This stem carries 3,000 A to the moving contact of a vacuum interrupter, and opens it by sliding 60 mm outward. Distances run from its outer end, contacts closed.

- **Drive:** a threaded steel insert, 29.9 x 40 mm, sits in the outer end. It pulls with an estimated 40 kN, still to be tested. Its thread is tightened in place.
- **Housing:** its hub ends at 10 mm. Contact bands for a 50 mm stem lie at 14–28 and 31–45 mm.
- **Guide:** 50.2 mm bore, from 104 to 326 mm. A 6 mm key pin at 111 mm reaches to 21.5 mm from the axis.
- **Bellows:** it ends on a cover with a 50.1 mm hole, brazed to the stem, far face at 397.5 mm. The bellows must never be twisted.
- **Contact coil:** seated at 425 mm, its 30.1 mm bore free for 13 mm.

Outside the bellows is vacuum, inside it air at 1.0 MPa absolute. We make 900 a year.

Current, vacuum and brazing all point to oxygen-free copper, turned from bar. At 50 mm it carries 3,000 / 1,963 = 1.5 A/mm². The bands that it slides in are silvered.

Brazing leaves copper too soft for a thread, so a 30 mm bore, 40 mm deep, takes the steel insert. The joint sees 40,000 / (π × 30 × 40) = 11 MPa.

Two features protect the bellows from twist. Flats 46 mm apart on the last 8 mm take a spanner while the drive is tightened. A slot 6.2 mm wide and 4 mm deep runs on the key from 105 to 177 mm, which leaves 3 mm beyond the pin at both ends of the stroke. It starts just where the bands' track ends, so they never cross it.

A 60 mm collar at 397.5 mm gives the bellows' cover a shoulder to be brazed against. A 30 mm spigot, 13 mm long, centres the coil.

CAD program (build123d, mm):

```python
"""Moving stem, drawn along Y with the contacts closed. Its outer end lies at Y = -305, so a distance from that end is Y + 305."""

from build123d import *

X, Y, Z = Vector(1, 0, 0), Vector(0, 1, 0), Vector(0, 0, 1)
STANDING = (Align.CENTER, Align.CENTER, Align.MIN)
CONTACT_GAP = 60
BOTTLE_AT = 130
CERAMIC_L = 280
SHIELD_RING_T = 2
END_RIM = 18
END_T = 18
BOTTLE_INSIDE = SHIELD_RING_T / 2 + CERAMIC_L + END_RIM
BOTTLE_FRONT = BOTTLE_AT - BOTTLE_INSIDE - END_T
SHIELD_T = 1.5
CONTACT_T = 10
CONTACT_SPIGOT = (30, 3)
STEM_D = 50
STEM_COLLAR_R = 30
FIELD_COIL_T = 30
CONTACT_HEAD, CONTACT_POST = CONTACT_T + FIELD_COIL_T, (18, 14)
CONTACT_AT = BOTTLE_AT + CONTACT_GAP / 2
BELLOWS_L = 260
BELLOWS_AT = BOTTLE_FRONT + END_T
STEM_END = -305
STEM_INSERT = (30, 40)
STEM_FLATS = (46, 8)
GUIDE_T = 14
GUIDE_KEY_D = 6
GUIDE_SLOT_DEPTH = 4
GUIDE_KEY_AT = BOTTLE_FRONT - GUIDE_T / 2


def outline(points, plane=Plane.XY):
    """A closed outline; a third number rounds that corner, or, if negative, chamfers it."""
    with BuildSketch(plane) as sketch:
        Polygon(*[point[:2] for point in points], align=None)
        for u, v, size in [point for point in points if len(point) == 3]:
            (fillet if size > 0 else chamfer)(sketch.vertices().sort_by_distance((u, v, 0))[0], abs(size))
    return sketch.sketch


def turn(profile, way=Z, at=(0, 0, 0), mode=Mode.ADD):
    """Revolves a profile of (radius, length) about the line from at along way."""
    across = Y if abs(way.X) > 0.9 else X
    revolve(outline(profile, Plane(at, x_dir=across, z_dir=across.cross(way))), Axis(at, way), mode=mode)


def boss(diameter, places, way, length, mode=Mode.ADD):
    with Locations(*[Plane(place, z_dir=way).location for place in places]):
        Cylinder(diameter / 2, length, align=STANDING, mode=mode)


def drill(diameter, places, way, depth):
    boss(diameter, places, way, depth, Mode.SUBTRACT)


def block(xs, ys, zs, mode=Mode.ADD):
    with Locations(tuple(sum(span) / 2 for span in (xs, ys, zs))):
        Box(*[abs(span[1] - span[0]) for span in (xs, ys, zs)], mode=mode)


def about(size, middle=0):
    return middle - size / 2, middle + size / 2


def stem_spigot():
    return CONTACT_SPIGOT[0], FIELD_COIL_T - CONTACT_POST[1] - CONTACT_SPIGOT[1]


back, (spigot_d, spigot_l) = CONTACT_AT - CONTACT_HEAD, stem_spigot()
collar = BELLOWS_AT + BELLOWS_L + SHIELD_T
with BuildPart() as stem:
    turn([(0, STEM_END), (STEM_D / 2 - 1, STEM_END), (STEM_D / 2, STEM_END + 3), (STEM_D / 2, collar), (STEM_COLLAR_R, collar), (STEM_COLLAR_R, collar + 6), (STEM_D / 2, collar + 12),
          (STEM_D / 2, back), (spigot_d / 2, back), (spigot_d / 2, back + spigot_l), (0, back + spigot_l)], Y)
    drill(STEM_INSERT[0], [(0, STEM_END, 0)], Y, STEM_INSERT[1])
    for side in (-1, 1):  # a crowfoot spanner holds these flats while the drive is tightened
        block(about(STEM_D), (STEM_END, STEM_END + STEM_FLATS[1]), (side * STEM_FLATS[0] / 2, side * STEM_D), Mode.SUBTRACT)
    with BuildSketch(Plane((0, GUIDE_KEY_AT + CONTACT_GAP / 2, STEM_D / 2))):  # the guide's key runs here, so that the bellows is never twisted
        SlotOverall(CONTACT_GAP + 2 * GUIDE_KEY_D, GUIDE_KEY_D + 0.2, rotation=90)
    extrude(amount=-GUIDE_SLOT_DEPTH, mode=Mode.SUBTRACT)

result = stem.part
```
